Each front wheel of an indoor driverless forklift runs between two upright plates, and this is the outer one; 300 are needed a year. From the wheel's axis, with x forward and z up, the plate is joined to the chassis leg's end face at x = -120, between z = -55 and 115, and to a mudguard plate whose underside is at z = 115 from x = -144 to -26. The wheel is 220 mm in diameter and 80 wide, and the gap between the plates is 90. The axle is pushed in from outside: its 45 mm shank must pass, and its 49.9 mm collar then rests in this plate. The wheel carries up to 18 kN, shared equally by the two plates.

The plate is a short cantilever from the leg. Half the wheel load, 9 kN, acts 120 mm from the weld, where the plate is 170 mm high: 9,000 x 120 / (20 x 170² / 6) = 11 MPa. Plate of S355, 20 mm thick, is therefore far from its limit, and the thickness gives the axle's collar a seat 20 mm long at only 9 MPa.

The hole is 50 mm, so the shank passes freely and the collar fills it with 0.1 mm of play. It is drilled in line with the inner plate after the two are welded together, because welding would pull finished holes apart.

The outline is cut from plate. Its front edge ends 58 mm ahead of the axis, 52 short of the tyre, and its lower edge is 55 mm above the floor, so the tyre meets a threshold first. Large radii and a sloping upper corner leave no point that could catch a pallet.

The part in FreeCAD (millimetres):

```python
"""Outer wheel bracket, drawn flat: x runs forward, y up from the floor, and the wheel's axis is at (40, 110)."""

import FreeCAD as App
import Part
from FreeCAD import Vector

WHEEL_R = 110
WHEEL_X = 40
BRACKET_T = 20
BRACKET_REAR = -80
BRACKET_Z = (55, 225)
BRACKET_ROOF = 20
AXLE_COLLAR = 50


def wheel_bracket(bore):
    corners = [
        (BRACKET_REAR, BRACKET_Z[0], 0),
        (WHEEL_X + 58, BRACKET_Z[0], 55),
        (WHEEL_X + 58, 140, 45),
        (BRACKET_ROOF, BRACKET_Z[1], 0),
        (BRACKET_REAR, BRACKET_Z[1], 0),
    ]
    points = [Vector(u, v, 0) for u, v, radius in corners]
    plate = Part.Face(Part.makePolygon(points + points[:1])).extrude(Vector(0, 0, BRACKET_T))
    for u, v, radius in corners:
        if radius:
            middle = Vector(u, v, BRACKET_T / 2)
            edges = [e for e in plate.Edges if e.CenterOfMass.distanceToPoint(middle) < 0.001]
            plate = plate.makeFillet(radius, edges)
    hole = Part.makeCylinder(bore / 2, BRACKET_T + 2, Vector(WHEEL_X, WHEEL_R, -1))
    return plate.cut(hole)


def make_outer_wheel_bracket():
    return wheel_bracket(AXLE_COLLAR)


result = make_outer_wheel_bracket()
Part.show(result)
```
